An air gripper needs a part that turns its piston's 12 mm stroke into 10 mm of inward travel at three jaws, 120 degrees apart, under a closing pull of 3.05 kN. Heights count from the face that rests on the piston, where an M6 screw enters on the axis and a 2 mm pin, 7 mm beside it, keeps the angle. The stem runs through a sealed 20 mm bore; above it a 42 mm well gives room from 20 to 38.5 mm. Each jaw reaches in with a hook 14 mm wide and 4.4 mm thick on an 8 mm web, sloping outward and down at 40 degrees to the axis, the plane of its inner face passing 6.1 mm from the axis at height 38. All surfaces are greased, and 200 a year are wanted.

The slope is set by the travel: 12 mm × tan 40° = 10 mm. Each hook then presses on its slot with 3,050 / 3 / sin 40° = 1,580 N while sliding, so the surfaces must be hard over a tough core. That calls for 16MnCr5, case hardened and ground.

Stem and head are turned, 0.08 mm under their bores. The head is 17.5 mm high and carries three sloping T-slots, 14.2 mm wide and 4.6 mm high, with 8.2 mm necks that guide the webs.

The lips of these slots take the whole closing force, and a sharp corner at their root would start a crack. A 5 mm hole is therefore drilled along each flank before the slot is milled. It rounds the root and gives the grinding wheel a run-out. The price is a narrower lip: 2 mm of bearing width is left on each side of the neck.

The part in build123d (millimetres):

```python
"""Wedge. The face that rests on the piston, the brief's height 0, lies at z = 31."""

import math
from typing import NamedTuple
from build123d import *

JAW_ANGLES = (0, 120, 240)
EDGE = 0.5
WEDGE_ANGLE = 40
STEM_D = 20
STEM_FOOT = 31
WELL_D = 42
WEDGE_FOOT = 51.5
WEDGE_TOP = 69
HOOK_START = 6
HOOK_T = 4.6
HOOK_W = 14
HOOK_NECK = 8
RELIEF_D, RELIEF_L = 5, 24  # a hole along each flank of a T-slot rounds the root of its lip and lets the wheel run out
KEY_PIN_AT = (-7, 0)
SIDE_PLAY = 0.1
ROUND_PLAY = 0.08  # on a diameter
COARSE = {4: 0.7, 5: 0.8, 6: 1, 8: 1.25, 10: 1.5}
DRILL_POINT = 140
STANDING = (Align.CENTER, Align.CENTER, Align.MIN)


def above(z):
    return Plane.XY.offset(z)


SLOPE = Plane((HOOK_START, 0, WEDGE_TOP), Vector(0, 0, -1).rotate(Axis.Y, -WEDGE_ANGLE), Vector(1, 0, 0).rotate(Axis.Y, -WEDGE_ANGLE))
JAW_TURNS = [Rot(0, 0, a) for a in JAW_ANGLES]
RELIEF_FACES = [Plane(turn * Plane(SLOPE.origin, -SLOPE.y_dir, -SLOPE.x_dir).offset(1).location) for turn in JAW_TURNS]


class Holes(NamedTuple):
    """Like holes in one face: drill and depth; tap (size, depth); reamed depth; flat counterbore (size, depth); 90 degree mouth.
    lead: the depth of a 60 degree mouth on a bored seat. behind: they enter from the plane's other side."""
    face: Plane
    at: list
    d: float
    depth: float
    tap: tuple = None
    ream: float = 0
    sink: tuple = None
    mouth: float = 0
    lead: float = 0
    behind: bool = False

    def places(self, down=0):
        """Each hole's place, so far under its mouth, with z out of the hole."""
        return [self.face.location * Pos(*p) * Rot(180 * self.behind, 0, 0) * Pos(0, 0, -down) for p in self.at]

    def seats(self):
        return self.places(self.sink[1] if self.sink else 0)

    @property
    def drill(self):
        return round(self.d - 0.2, 1) if self.ream else self.d


def tapped(face, at, size, depth, drilled=None, mouth=0.3, **more):
    pitch = COARSE[size]
    return Holes(face, at, round(size - pitch + 0.01, 1), drilled or depth + 2 * pitch, tap=(size, depth), mouth=mouth, **more)


STEM_HOLES = [tapped(above(STEM_FOOT), [(0, 0)], 6, 14, behind=True), Holes(above(STEM_FOOT), [KEY_PIN_AT], 2, 6.5, behind=True)]
SLOT_RELIEFS = [Holes(face, [(s * (HOOK_W / 2 + SIDE_PLAY), HOOK_T / 2) for s in (1, -1)], 0, 0, sink=(RELIEF_D, RELIEF_L)) for face in RELIEF_FACES]


def half_section(points):
    """The sketch of a turned piece, from (diameter, z) corners."""
    with BuildSketch(Plane.XZ) as section:
        with BuildLine():
            Polyline(*[(d / 2, z) for d, z in points], close=True)
        make_face()
    return section.sketch


def hole_room(h):
    steps = [s[:2] for s in (h.sink, h.tap, h.ream and (h.d, h.ream), h.d and (h.drill, h.depth)) if s]
    flare = h.mouth + h.lead * math.tan(math.radians(30))
    points = [(0, 0), (steps[0][0] + 2 * flare, 0)] + [(steps[0][0], -h.mouth - h.lead)] * bool(flare)
    for k, (d, depth) in enumerate(steps):
        points += [(d, -steps[k - 1][1])] * bool(k) + [(d, -depth)]
    points.append((0, points[-1][1] - h.drill / 2 / math.tan(math.radians(DRILL_POINT / 2))))
    with BuildPart() as room:
        revolve(half_section(points), Axis.Z)
    return room.part


def drill(*groups):
    """Puts the holes into the piece being built."""
    for holes in groups:
        room = hole_room(holes)
        add([place * room for place in holes.places()], mode=Mode.SUBTRACT)


ROD_D, HEAD_D = STEM_D - ROUND_PLAY, WELL_D - ROUND_PLAY
WEDGE_PROFILE = [(ROD_D - 0.9, STEM_FOOT), (ROD_D, STEM_FOOT + 1.1), (ROD_D, WEDGE_FOOT), (HEAD_D - 2 * EDGE, WEDGE_FOOT), (HEAD_D, WEDGE_FOOT + EDGE), (HEAD_D, WEDGE_TOP)]

with BuildPart() as wedge:
    revolve(half_section([(0, STEM_FOOT), *WEDGE_PROFILE, (0, WEDGE_TOP)]), Axis.Z)
    with Locations(*[turn * SLOPE.location for turn in JAW_TURNS]):  # three sloping T-slots
        Box(2 * WELL_D, HOOK_W + 2 * SIDE_PLAY, HOOK_T, align=STANDING, mode=Mode.SUBTRACT)
        Box(2 * WELL_D, HOOK_NECK + 2 * SIDE_PLAY, WELL_D, align=STANDING, mode=Mode.SUBTRACT)
    drill(*SLOT_RELIEFS, *STEM_HOLES)

result = wedge.part
```
